- Fixes a robot's roof cap, a 3 mm ABS skin, from below, so that no screw shows on top.
- Neighbours, from the top plate's upper face (z 0): the cap's flat underside lies at z 25. An M4 screw comes up through the plate and reaches 6 mm past it.
- The boss stays on the cap when the cap is taken off, and the screw must bear repeated use.
- Load: a hand's push of 100 N, at worst on one boss.
- Five in each robot, so 1,000 a year. Indoors.

Joining to an ABS skin without a mark on top points to adhesive, and ABS on ABS bonds well. So the boss is turned from ABS rod and parted off at 25 mm, the exact gap between plate and cap.

The diameter is 16 mm. With the 5 mm bore that leaves a bonding ring of 181 mm², so 100 N makes 0.6 N/mm², little for such a joint.

A screw cut straight into ABS would wear its thread. The bore therefore takes a metal M4 insert, 6 mm long, at the lower end. It runs right through, which needs one plain drill and leaves the screw's tip free. A 0.5 mm chamfer breaks the lower edge where the boss stands on the plate.

The part in FreeCAD (millimetres):

```python
"""Cap boss."""

import FreeCAD as App
import Part
from FreeCAD import Vector

WALL = 3  # formed ABS
TOP_Z = 1122
CAP_BOSS_D = 16
TRAY_Z = 60
PLATE = 4
CHASSIS_Z = TRAY_Z + WALL
CHASSIS_TOP = CHASSIS_Z + PLATE
POST_L = 195
DECK_Z = CHASSIS_TOP + POST_L
DECK_TOP = DECK_Z + PLATE
CARGO_Z = DECK_TOP + POST_L
CARGO_TOP = CARGO_Z + PLATE
UPRIGHT_L = 625
ROOF_Z = CARGO_TOP + UPRIGHT_L
CAP_BOSS_L = TOP_Z - WALL - ROOF_Z - PLATE

part = Part.makeCylinder(CAP_BOSS_D / 2, CAP_BOSS_L)
bottom_edges = [e for e in part.Edges if e.BoundBox.ZMax < 0.01]
part = part.makeChamfer(0.5, bottom_edges)
part = part.cut(Part.makeCylinder(2.5, CAP_BOSS_L + 2, Vector(0, 0, -1)))

result = part
Part.show(result)
```
